- Job: joins the pedestal of a take-out robot to the fixed platen of an injection moulding machine.
- Datum: the middle of the platen's hole pattern. Four M16 threads lie at ±135 mm along the robot's beam and ±50 mm across it.
- Above it stand two upright steel plates, 10 mm thick and 312 mm long, with inner faces at ±70 mm. Two 10 mm walls cross between them, centred at ±102 mm. All are permanently joined to this part.
- Static load: 290 kg, with tipping moments of up to 2,200 N m along the beam and 600 N m across it.
- The robot's top face must end up parallel to the platen.
- Dry hall, three shifts; 600 a year.

The moments set the pull on the worst screw. Tipping over the flange's edges gives 2,200 / 0.297 / 2 + 600 / 0.138 / 2 ≈ 5.9 kN, which is modest for M16.

The upright plates are steel and have to be welded on, so I use S235. The flange is 324 × 176 mm, which leaves a ledge of 6 mm at the ends and 8 mm along the sides for the outer fillets. The four 17 mm holes lie outside the cross walls, where a spanner can reach them.

Strength would allow a thinner plate, but welding pulls a thin one out of flat. I start from 35 mm and mill 2 mm off after welding, which leaves 33 mm and a true seat. A window of 150 × 90 mm between the cross walls takes out 3.4 kg. Its 15 mm corners suit a cutter or a torch.

CAD program (build123d, mm):

```python
"""Base flange."""

from build123d import *

def grid(us, vs):
    return [(u, v) for u in us for v in vs]


def about(middle, span):
    return middle - span / 2, middle + span / 2


FLANGE_L, FLANGE_W, FLANGE_T, FLANGE_R = 324, 176, 33, 8
PLATEN_HOLES, PLATEN_HOLE_D = grid((-135, 135), (-50, 50)), 17  # for M16
FLANGE_WINDOW = (150, 90, 15)
CUT = Mode.SUBTRACT
ALONG = {"x": Vector(1, 0, 0), "y": Vector(0, 1, 0), "z": Vector(0, 0, 1)}


def across(axis, level):
    return {"x": Plane.YZ.offset(level), "y": Plane.XZ.offset(-level), "z": Plane.XY.offset(level)}[axis]


def outline(plane, corners):
    """A sketch through corners (u, v), or (u, v, radius) where they are rounded."""
    with BuildSketch(plane) as sketch:
        Polygon(*[c[:2] for c in corners], align=None)
        for u, v, *radius in corners:
            if radius and radius[0]:
                fillet(sketch.vertices().sort_by_distance((u, v, 0))[0], radius[0])
    return sketch.sketch


def frame(us, vs, radius=0):
    return [(us[0], vs[0], radius), (us[1], vs[0], radius), (us[1], vs[1], radius), (us[0], vs[1], radius)]


def prism(axis, corners, start, end, mode=Mode.ADD):
    extrude(outline(across(axis, min(start, end)), corners), abs(end - start), dir=ALONG[axis], mode=mode)


def rounds(axis, spots, d, start, end, mode=Mode.ADD):
    with BuildSketch(across(axis, min(start, end))) as sketch:
        with Locations(*spots):
            Circle(d / 2)
    extrude(sketch.sketch, abs(end - start), dir=ALONG[axis], mode=mode)


def drill(axis, spots, d, start, end):
    rounds(axis, spots, d, start, end, CUT)


with BuildPart() as part:
    prism("z", frame(about(0, FLANGE_L), about(0, FLANGE_W), FLANGE_R), 0, FLANGE_T)
    length, width, radius = FLANGE_WINDOW
    prism("z", frame(about(0, length), about(0, width), radius), 0, FLANGE_T, CUT)
    drill("z", PLATEN_HOLES, PLATEN_HOLE_D, 0, FLANGE_T)

result = part.part
```
